Installers open this cover outdoors to reach a flowmeter's terminals, perhaps after years of weather. Datum: the shoulder on the housing where its rim stops; distances run outward.

The housing has a 90.8 mm land with an O-ring, 87 x 2 mm, in a groove from 1.3 to 3.95 mm whose floor is 87.8 mm across. An M90 x 2 thread follows from 8 to 20 mm, where the housing ends.

A lock screw stands in the housing behind the rim's edge, its centre 53.3 mm from the cover's axis, with a 4 mm shank and a 7 mm head that faces outward. Backed out, the head must jam against the rim; the 3 mm hex key that turns it must pass outside the rim.

Protection is IP65, at -20 to 45 °C. People may pull sideways on the cover with 350 N. It should open by hand, or with a tool if stuck. At most 60 mm may stand out from the shoulder. Yearly need: 2,000.

Grip, spanner hold and a thin shell all come free from a die, and 2,000 a year can carry one. So the cover is die-cast in A380. Only the rim, seal bore and thread are machined, and powder coat protects the outside.

The lock screw settles the rim at 102 mm: its head overlaps by 1.2 mm, while the key, 3.5 mm across its corners, clears by 0.55 mm. The seal bore is 91 mm, which squeezes the O-ring 20%, with a lead-in so that the rim does not cut it. The thread starts 7 mm in and engages the housing over 10.5 mm.

The cover is 45 mm deep. Its end is dished 6 mm, leaving a 3.5 mm wall, and two bars across the dish's edge take a spanner. Thirty-six flutes round the shoulder give fingers a hold. Under the raised crest the inside has a trough, which thins the metal from 9.5 to 5 mm, so that it cools more evenly in the die.

CAD program (CadQuery, mm):

```python
"""Rear cover."""

import cadquery as cq

PITCH = {3: 0.5, 4: 0.7, 5: 0.8, 18: 1.5, 20: 1.5, 24: 1.5, 90: 2}
STOCK = 0.5  # on machined faces of die castings
COVER_THREAD = 90
SEAL_BORE = 91
RELIEF_W = 3
COVER_D, COVER_H, BAND_H, CREST_D, DISH_D, DISH_H, WINDOW_D = 102, 45, 27, 85, 77, 6, 53
FLUTES = 40
BAR_W = 10
BAR_R = 31
FLUTE_ROWS = [(BAND_H + 2, 48.8, 2.6), (COVER_H - 7, 46, 3.3), (COVER_H, 41, 3.7)]  # height, root radius, width
THREAD_Z, STEP_Z, SEAT_Z, TROUGH_R, TROUGH_H = 7, 31, 36, 34.5, 4.5
GLASS_SEAT_D = 81
COVER_MOUTH = [(SEAL_BORE / 2 + 0.6, 0), (SEAL_BORE / 2, 1.2), (SEAL_BORE / 2, THREAD_Z)]
COVER_RELIEF = (COVER_THREAD / 2 + 0.3, STEP_Z - RELIEF_W, RELIEF_W)


def revolved(*outline):
    """An outline of (radius, height) turned about z; a third number rounds that corner."""
    points = [corner[:2] for corner in outline]
    profile = cq.Sketch().polygon(points + points[:1])
    for r, z, radius in (corner for corner in outline if len(corner) == 3):
        profile = profile.reset().vertices(cq.selectors.NearestToPointSelector((r, z, 0))).fillet(radius)
    return cq.Workplane("XZ").placeSketch(profile.reset()).revolve(360, (0, 0, 0), (0, 1, 0))


def cover_outside():
    """A dished cap with a fluted shoulder and two bars for a spanner."""
    r, floor = COVER_D / 2, COVER_H - DISH_H
    sections = []
    for z, root, width in FLUTE_ROWS:
        length = r + 2 - root
        section = cq.Sketch().rect(length, width).vertices().fillet(1).reset()
        sections.append(section.moved(cq.Location(cq.Vector(root + length / 2, 0, z))))
    flute = cq.Workplane("XY").placeSketch(*sections).loft(ruled=True).val()

    cap = revolved((0, -STOCK), (r, -STOCK), (r - 0.4, BAND_H), (r - 1.2, BAND_H + 1), (r - 2.5, COVER_H - 5, 4),
                   (CREST_D / 2, COVER_H), (DISH_D / 2, COVER_H), (WINDOW_D / 2 + 1, floor), (0, floor))

    bar_length = CREST_D / 2 - BAR_R + 1
    bar_x = BAR_R - 1 + bar_length / 2
    bar = cq.Sketch().rect(bar_length, BAR_W + 1).vertices().fillet(1.5).reset()
    bars = (
        cq.Workplane("XY", origin=(0, 0, floor))
        .pushPoints([(bar_x, 0), (-bar_x, 0)])
        .placeSketch(bar)
        .extrude(DISH_H, taper=5)
    )

    angles = [half + (k + 0.5) * 360 / FLUTES for half in (0, 180) for k in range(1, FLUTES // 2 - 1)]
    flutes = cq.Compound.makeCompound(
        [flute.rotate(cq.Vector(0, 0, 0), cq.Vector(0, 0, 1), angle) for angle in angles]
    )
    return cap.union(bars).cut(cq.Workplane(obj=flutes))


def cover_hollow():
    """The inside as cast; a trough thins the wall under the crest."""
    core, side, seat = (COVER_THREAD - PITCH[COVER_THREAD]) / 2 - STOCK, GLASS_SEAT_D / 2 - STOCK, SEAT_Z - STOCK
    return revolved((0, -STOCK), (SEAL_BORE / 2 - STOCK, -STOCK), (SEAL_BORE / 2 - 0.8, THREAD_Z - 2, 1),
                    (core, THREAD_Z - STOCK, 1), (core - 0.5, STEP_Z - STOCK, 1), (side, STEP_Z - STOCK, 1),
                    (side - 0.6, seat + TROUGH_H, 1), (TROUGH_R + 3, seat + TROUGH_H, 1), (TROUGH_R, seat, 1),
                    (0, seat))


bore = [(0, -1), (COVER_D, -1), (COVER_D, 0), *COVER_MOUTH, (COVER_THREAD / 2, THREAD_Z), (COVER_THREAD / 2, STEP_Z),
        (0, STEP_Z)]
root, z, width = COVER_RELIEF
relief = cq.Workplane("XY", origin=(0, 0, z)).circle(root).extrude(width)

result = cover_outside().cut(cover_hollow()).cut(revolved(*bore)).cut(relief)
```
